Design the sliding catch that holds a power supply on a 35 mm rail. Datum: the edge of the case's rail recess, x towards the rail, z from the case's back inwards.

- **Rail:** lip 1.0 or 1.5 mm thick, its front at z = 4, its edge 0.2 to 0.5 mm past the datum. Pressing the unit on must push the catch back.
- **Channel:** roof at z = 4, 22.4 mm wide, narrowing to 19.4 mm from x = -13.5 to -23.4. The case ends at x = -28.3, where a scoop 8 mm wide opens the roof as far as x = -26.5 and lets a screwdriver in from the front.
- **Lugs, tops at z = 1.9:** one pair 19.4 mm apart, x = -10 to -1; one pair 16.4 mm apart, x = -19.2 to -14.8.
- **Spring:** 2.8 mm diameter, 19 mm free, 16 mm fitted, axis at z = 2.5. It pushes from x = -18.4 off a post 2.1 mm wide and 3 mm long, which hangs from the roof to z = 1.6.

A knock pulls the catch out of the case with 140 N. A screwdriver draws it 3.5 mm; it must stop there and at rest. We need 100,000 a year.

Acetal slides well on the case and bends without cracking. Everything is shaped to leave a mould without slides.

The nose stands 2.2 mm past the datum. Its 41° lead-in lets the rail push it back. Behind the lip, a 60° ramp takes up either thickness, and a 1 mm flat below the ramp cannot cam back under a hard pull.

Flanges 1.8 mm thick rest on the lugs. The head's are 22 mm wide, carry the nose's load, and have shoulders that meet the narrow channel after 3.5 mm.

Two arms, 11 mm long and 1.4 mm thick, stop the return. Their hooks catch 0.6 mm behind the narrow part. Bending in by that much strains them 1.5 × 1.4 × 0.6 / 11² = 1%.

A pocket holds the spring, and a groove open at the tail lets the post in during assembly. Two hollows thin the middle. The tail passes the case's end and has a 6 × 1.4 mm slot for the screwdriver.

CAD program (CadQuery, mm):

```python
"""Slider."""

import cadquery as cq
from math import radians, tan

play, slack = 0.2, 0.3  # clearance a side, and over a whole size
rail_z = 4
lead_in = 0.5
slider_l, slider_w, spine_w, head_w, head_l, flange_z = 29.7, 19, 14.2, 22, 10, 2.1
nose = 2.2
nose_flat = 1
nose_z = 2.3
ramp_angle = 60
grip_x, grip_r, pry_x, pry_l, pry_w = -27, 30, -27.2, 6, 1.4
catch_x, arm_l, arm_t, arm_barb, arm_ramp, rake = -23.4, 11, 1.4, 0.8, 2.5, 0.25
hollow_x, hollow_pitch, hollow_size = -14, 7.8, (21, 2, 2.2)
post_w = 2.1
post_h = 2.4
spring_d = 2.8
spring_l = 16
spring_free = 19
spring_x = -18.4
spring_z = 2.5

top, edge, spine = rail_z - play / 2, slider_w / 2, spine_w / 2

# The nose's lead-in starts at the edge of the recess, outside the rail's lip
# Above it, a flat that a pull can't cam back takes either lip, and a ramp wedges the rail against the case
root = nose - nose_flat
slider = (
    cq.Workplane("XZ")
    .polyline([
        (-head_l, play), (0, play), (nose, flange_z), (nose, nose_z), (root, nose_z),
        (root - (top - nose_z) / tan(radians(ramp_angle)), top), (-head_l, top),
    ])
    .close()
    .extrude(edge, both=True)
)
slider = slider.union(
    cq.Workplane("XY", origin=(-slider_l, 0, play))
    .box(slider_l - head_l, spine_w, top - play, centered=(False, True, False))
)

# Flanges: the head's carry the nose's load and stop the pull, and two hooked arms stop the return
head = [(-play, 0), (-play, head_w / 2), (-head_l, head_w / 2), (-head_l, edge)]
hook = [(catch_x, edge), (catch_x + rake * arm_barb, edge + arm_barb), (catch_x - lead_in, edge + arm_barb)]
arm = [(catch_x - arm_ramp, edge), (catch_x - arm_ramp, edge - arm_t), (catch_x + arm_l, edge - arm_t), (catch_x + arm_l, spine)]
grip = [(grip_x, spine), (grip_x, edge), (-slider_l, edge), (-slider_l, 0)]
slider = slider.union(
    cq.Workplane("XY", origin=(0, 0, flange_z))
    .polyline(head + hook + arm + grip)
    .mirrorX()
    .extrude(top - flange_z)
)

# The spring's pocket, and a groove that lets the body's post in
pocket_l = spring_free + slack
pocket_end = spring_x + spring_l
slider = slider.cut(
    cq.Workplane("XY", origin=(pocket_end - pocket_l, 0, spring_z - spring_d / 2))
    .box(pocket_l, spring_d + slack, top - spring_z + spring_d / 2, centered=(False, True, False))
)
slider = slider.cut(
    cq.Workplane("XY", origin=(pocket_end - slider_l, 0, top - post_h))
    .box(slider_l, post_w + slack, post_h, centered=(False, True, False))
)
slider = slider.cut(
    cq.Workplane("XY", origin=(hollow_x, 0, top - hollow_size[2]))
    .rarray(1, hollow_pitch, 1, 2)
    .box(*hollow_size, centered=(True, True, False))
)
slider = slider.cut(
    cq.Workplane("XY", origin=(pry_x, 0, 0)).rect(pry_w, pry_l).extrude(top)
)
slider = slider.intersect(
    cq.Workplane("XY", origin=(grip_r - slider_l, 0, 0)).circle(grip_r).extrude(rail_z)
)

result = slider
```
